This is the housing of a flat pneumatic gripper; 3,000 are needed a year. The datum is the middle of the base, with X lengthwise and Z up.

- Two racks with 16 mm pistons slide along X at Y ±13, Z 10.6. Piston faces reach X ±59. Air: 7 bar.
- The M5 ports are in the caps at -X. Each port feeds its own chamber and the far chamber of the other bore.
- Caps: 16.8 mm flanges, 17 mm internal retaining rings. An M2 set screw from each side, at X -67, Z 10.6, keeps the port caps from turning.
- Pinion: 14.4 mm across, upright at the centre, Z 6 to 19.8, on a 4 mm axle.
- Pegs 4 mm square reach the racks from above at Y ±10.8 and travel ±16.
- A 12 mm rail lies at Z 20: M4 bolts at X ±30 and ±66, 3 mm dowels at ±42. Plates run beside it, out to Y ±13.4.
- Machine: M5 in the base at 36 pitch, 4 mm dowels at X ±65; M5 in the sides at X ±61, Z 20; M5 on top on 106 x 43.
- Round 4 mm switches slide into both sides.

Bores, channel, switch grooves and air passages all run lengthwise, so the body is a 6063-T6 extrusion, sawn to 142 mm, machined and hard anodised. The extrusion also brings the 2.5 mm passages, which would be 28 diameters deep even if drilled from both ends.

The section is 50 x 24 mm. The bores keep 2.6 mm to the base, 1.4 mm to the channel floor and about 1.5 mm to the switch grooves. The channel is 28 mm wide and clears the moving plates by 0.6 mm.

The 15 mm pinion pocket and the two 40 x 5 mm peg slots break into the bores, so the bores are finished after them. They are cut at 16.04 mm because anodising closes them slightly. A 20° cone from each cap seat leads the seals in.

Drillings join each passage to one bore near the ports and to the other at the far end. Pressed balls shut the drillings, and set screws shut the passages.

The model, in CadQuery:

```python
"""Body."""

from math import radians, tan
import cadquery as cq

PITCH = {2: 0.4, 2.5: 0.45, 3: 0.5, 4: 0.7, 5: 0.8}  # ISO metric coarse
DRILL_POINT = 140
MOUTH = 0.2  # chamfer at tapped and reamed mouths
LEAD = 0.3  # lead-in of spigots and bores
REAM_STOCK, REAM_ROOM = 0.2, 0.6  # a reamed or ground hole's pilot is so much narrower and deeper


class Tap:
    """A blind tapped hole, with the core hole under it."""

    def __init__(self, d, depth):
        self.d, self.depth = d, depth

    pitch = property(lambda self: PITCH[self.d])
    core = property(lambda self: self.d - self.pitch)
    core_depth = property(lambda self: self.depth + 1.5 * self.pitch + 0.1)


BODY_L, BODY_W, BODY_H, BODY_R = 142, 50, 24, 0.5
END = BODY_L / 2
CHANNEL_W, FLOOR_Z = 28, 20
BASE_RELIEF_W, RELIEF = 15, 0.3  # base relief
BORE_D, BORE_Y, BORE_Z = 16, 13, 10.6
COAT_ROOM = 0.04  # bores and locating holes are cut so much wider: anodising closes them by 0.025, to H9
BORE_LEAD_ANGLE = 20  # a cone from the whole width of each cap seat leads the seals into the bore
SWITCH_D, SWITCH_MOUTH, SWITCH_IN, SWITCH_Z = 4, 3, 2.2, 4.6
SEAT_D = 17
CLIP_GROOVE_D, CLIP_GROOVE_W = 17.8, 1.1  # groove for DIN 472 17 x 1
CAP_IN = 2.5  # from the body's end to the caps' flanges
MOUNT_TAP = Tap(5, 5.5)
SIDE_TAP_X, SIDE_TAP_Z = 61, 20
SHOULDER_TAPS = [(x, y) for x in (-53, 53) for y in (-21.5, 21.5)]
BASE_TAP, BASE_THROUGH_D, BASE_PITCH = Tap(5, 12), 4.3, 36  # M5 from below, or M4 bolts from above
BASE_HOLES = [((i - 1.5) * BASE_PITCH, 0) for i in range(4)]
LOCATE_D, LOCATE_DEPTH, LOCATE_X, LOCATE_SLOT_L = 4, 3, 65, 5  # 4 H9 hole and slot for ISO 2338 dowels
POCKET_D, POCKET_Z = 15, 6  # pinion pocket
SLOT_L, SLOT_W = 40, 5  # peg slots
LOCK_D = 2
LOCK_X = -67
PASSAGE_D, PASSAGE_Y, PASSAGE_Z = 2.5, 4.7, 3.2  # behind their plugs
PLUG_TAP = Tap(3, 5.2)
AIR_D = 2.05  # the cross drillings are 14 diameters deep at most, so they and their balls are a little wide
PLUG_SEAT_D = 2.13
PLUG_SEAT = 2.4
PLUG_MOUTH = 0.1
FEED_X, FEED_Y, FEED_TOP = -60.7, 5.3, 9  # from the base, through the passage into the bore
FRONT_CROSS_X = 59.4
REAR_CROSS_X, RISER_Y = 62.4, 3.3
RISER_D, RISER_STEP_Z = 1.5, 4.5  # above its passage a riser narrows, to keep its wall to the other circuit's bore
FEEDS = [(FEED_X, -FEED_Y), (FEED_X, FEED_Y)]
RISERS = [(FRONT_CROSS_X, RISER_Y), (REAR_CROSS_X, -RISER_Y)]
CROSS_X = {-1: FRONT_CROSS_X, 1: REAR_CROSS_X}
CROSS_DEPTH = BODY_W / 2 + RISER_Y + 0.2
RISER_TOP = BORE_Z + 0.4
END_BOLT_X = 66
INNER_BOLT_X = 30  # under the closed fingers
BOLTS = [(x, 0) for x in (-END_BOLT_X, END_BOLT_X, INNER_BOLT_X, -INNER_BOLT_X)]
BOLT_TAP = Tap(4, 7.5)
PIN_D = 3
DOWELS = [(-42, 0), (42, 0)]
DOWEL_DEPTH = 4
PRESS = 0.02
PEG_Y = 10.8
AXLE_D = 4
AXLE_Z = 2.4
PORT_FLANGE = 2.9
BLIND_FLANGE = 1.2
FLANGE_D = 16.8
TAPER = 2 * tan(radians(BORE_LEAD_ANGLE))  # under its flange a cap has the cone of the lead-in, and stops on it
CAP_PLAY = 0.1  # it goes so far past its place, so that its retaining ring always snaps in
SEAT_DEPTH = {end: CAP_IN + flange + CAP_PLAY - (SEAT_D - FLANGE_D) / TAPER for end, flange in ((-1, PORT_FLANGE), (1, BLIND_FLANGE))}


def facing(origin, normal):
    """A place on a face, with z out of the face."""
    return cq.Plane(origin=origin, normal=normal).location


def upright(places, z):
    return [facing((x, y, z), (0, 0, 1)) for x, y in places]


def under(places):
    return [facing((x, y, RELIEF), (0, 0, -1)) for x, y in places]


def point_length(d):
    return d / 2 / tan(radians(DRILL_POINT / 2))


def turned(*profile):
    """A round cutter below the origin, from the radii and depths of its profile."""
    points = [(0, 0)] + [(r, -depth) for r, depth in profile]
    return cq.Workplane("XZ").polyline(points).close().revolve(360, (0, 0, 0), (0, 1, 0)).val()


def bored(d, depth, mouth_d):
    """A flat hole with a 45 degree chamfer, mouth_d wide at the face."""
    return turned((mouth_d / 2, 0), (d / 2, (mouth_d - d) / 2), (d / 2, depth), (0, depth))


def drilled(d, depth):
    return turned((d / 2, 0), (d / 2, depth), (0, depth + point_length(d)))


def stepped(d, depth, pilot_d, pilot_depth, mouth_d):
    """A chamfered hole with a narrower drilling under it."""
    return turned(
        (mouth_d / 2, 0),
        (d / 2, (mouth_d - d) / 2),
        (d / 2, depth),
        (pilot_d / 2, depth),
        (pilot_d / 2, pilot_depth),
        (0, pilot_depth + point_length(pilot_d)),
    )


def tapped(tap):
    return stepped(tap.d, tap.depth, tap.core, tap.core_depth, tap.d + 2 * MOUTH)


def reamed(d, depth, play=0.0):
    return stepped(d + play, depth, d - REAM_STOCK, depth + REAM_ROOM, d + 2 * MOUTH)


def air_drilling(depth):
    return stepped(PLUG_SEAT_D, PLUG_SEAT, AIR_D, depth, PLUG_SEAT_D + 2 * PLUG_MOUTH)


def cap_seat(depth):
    """A cap's seat, with its ring groove and the lead-in to the bore."""
    lead_end = depth + (SEAT_D - BORE_D) / TAPER
    return turned(
        (SEAT_D / 2 + MOUTH, 0),
        (SEAT_D / 2, MOUTH),
        (SEAT_D / 2, CAP_IN - CLIP_GROOVE_W),
        (CLIP_GROOVE_D / 2, CAP_IN - CLIP_GROOVE_W),
        (CLIP_GROOVE_D / 2, CAP_IN),
        (SEAT_D / 2, CAP_IN),
        (SEAT_D / 2, depth),
        (BORE_D / 2, lead_end),
        (0, lead_end),
    )


def cut_at(part, tool, places):
    return part.cut(cq.Compound.makeCompound([tool.moved(place) for place in places]))


# The extruded profile, with its channel, switch grooves, bores and air passages
body = (
    cq.Workplane("YZ", origin=(-END, 0, 0))
    .moveTo(0, BODY_H / 2)
    .rect(BODY_W, BODY_H)
    .extrude(BODY_L)
    .moveTo(0, FLOOR_Z + BODY_H / 2)
    .rect(CHANNEL_W, BODY_H)
    .cutBlind(BODY_L)
    .edges("|X")
    .fillet(BODY_R)
    .polyline([
        (-BASE_RELIEF_W / 2, 0),
        (BASE_RELIEF_W / 2, 0),
        (BASE_RELIEF_W / 2 - RELIEF, RELIEF),
        (-BASE_RELIEF_W / 2 + RELIEF, RELIEF),
    ])
    .close()
    .cutBlind(BODY_L)
    .pushPoints([(-BODY_W / 2 + SWITCH_IN, SWITCH_Z), (BODY_W / 2 - SWITCH_IN, SWITCH_Z)])
    .circle(SWITCH_D / 2)
    .cutBlind(BODY_L)
    .pushPoints([(-BODY_W / 2, SWITCH_Z), (BODY_W / 2, SWITCH_Z)])
    .rect(2 * SWITCH_IN, SWITCH_MOUTH)
    .cutBlind(BODY_L)
    .pushPoints([(-BORE_Y, BORE_Z), (BORE_Y, BORE_Z)])
    .circle((BORE_D + COAT_ROOM) / 2)
    .cutBlind(BODY_L)
    .pushPoints([(-PASSAGE_Y, PASSAGE_Z), (PASSAGE_Y, PASSAGE_Z)])
    .circle(PASSAGE_D / 2)
    .cutBlind(BODY_L)
)

# Ends: cap seats, ring grooves, threads of the passage plugs
for end in (-1, 1):
    out = (end, 0, 0)
    body = cut_at(body, cap_seat(SEAT_DEPTH[end]), [facing((end * END, y, BORE_Z), out) for y in (-BORE_Y, BORE_Y)])
    plug_thread = bored(PLUG_TAP.d, PLUG_TAP.depth, PLUG_TAP.d + 2 * MOUTH)
    body = cut_at(body, plug_thread, [facing((end * END, y, PASSAGE_Z), out) for y in (-PASSAGE_Y, PASSAGE_Y)])

# Sides: mounting threads, set screws, cross drillings
for side in (-1, 1):
    y, out = side * BODY_W / 2, (0, side, 0)
    body = cut_at(body, tapped(MOUNT_TAP), [facing((x, y, SIDE_TAP_Z), out) for x in (-SIDE_TAP_X, SIDE_TAP_X)])
    lock = bored(LOCK_D, BODY_W / 2 - BORE_Y, LOCK_D + 2 * PLUG_MOUTH)
    body = cut_at(body, lock, [facing((LOCK_X, y, BORE_Z), out)])
    body = cut_at(body, air_drilling(CROSS_DEPTH), [facing((CROSS_X[side], y, BORE_Z), out)])

# Top: shoulder threads, rail fixings, pinion pocket, peg slots
body = cut_at(body, tapped(MOUNT_TAP), upright(SHOULDER_TAPS, BODY_H))
body = cut_at(body, bored(POCKET_D, FLOOR_Z - POCKET_Z, POCKET_D + 2 * LEAD), upright([(0, 0)], FLOOR_Z))
body = cut_at(body, tapped(BOLT_TAP), upright(BOLTS, FLOOR_Z))
body = cut_at(body, reamed(PIN_D, DOWEL_DEPTH, -PRESS), upright(DOWELS, FLOOR_Z))
body = cut_at(body, reamed(AXLE_D, POCKET_Z - AXLE_Z, -PRESS), upright([(0, 0)], POCKET_Z))
body = body.cut(
    cq.Workplane("XY", origin=(0, 0, FLOOR_Z))
    .pushPoints([(0, -PEG_Y), (0, PEG_Y)])
    .slot2D(SLOT_L, SLOT_W)
    .extrude(BORE_Z - FLOOR_Z)
)

# Base: mounting threads, locating hole and slot, air drillings
base_hole = turned(
    (BASE_TAP.d / 2 + MOUTH, 0),
    (BASE_TAP.d / 2, MOUTH),
    (BASE_TAP.d / 2, BASE_TAP.depth),
    (BASE_THROUGH_D / 2, BASE_TAP.depth),
    (BASE_THROUGH_D / 2, FLOOR_Z),
    (0, FLOOR_Z),
)
body = cut_at(body, base_hole, under(BASE_HOLES))
body = cut_at(body, bored(LOCATE_D + COAT_ROOM, LOCATE_DEPTH, LOCATE_D + 2 * MOUTH), under([(-LOCATE_X, 0)]))
# A dowel's slot along x, with a chamfered mouth
body = body.cut(
    cq.Workplane("XY", origin=(LOCATE_X, 0, RELIEF))
    .slot2D(LOCATE_SLOT_L + COAT_ROOM, LOCATE_D + COAT_ROOM)
    .extrude(LOCATE_DEPTH)
)
slot_mouth = cq.selectors.BoxSelector(
    (LOCATE_X - LOCATE_D, -LOCATE_D, RELIEF - 0.1),
    (LOCATE_X + LOCATE_D, LOCATE_D, RELIEF + 0.1),
)
body = body.edges(slot_mouth).chamfer(MOUTH)
body = cut_at(body, air_drilling(FEED_TOP - RELIEF), under(FEEDS))
body = cut_at(body, air_drilling(RISER_STEP_Z - RELIEF), under(RISERS))
body = cut_at(body, drilled(RISER_D, RISER_TOP - RELIEF), under(RISERS))

result = body
```
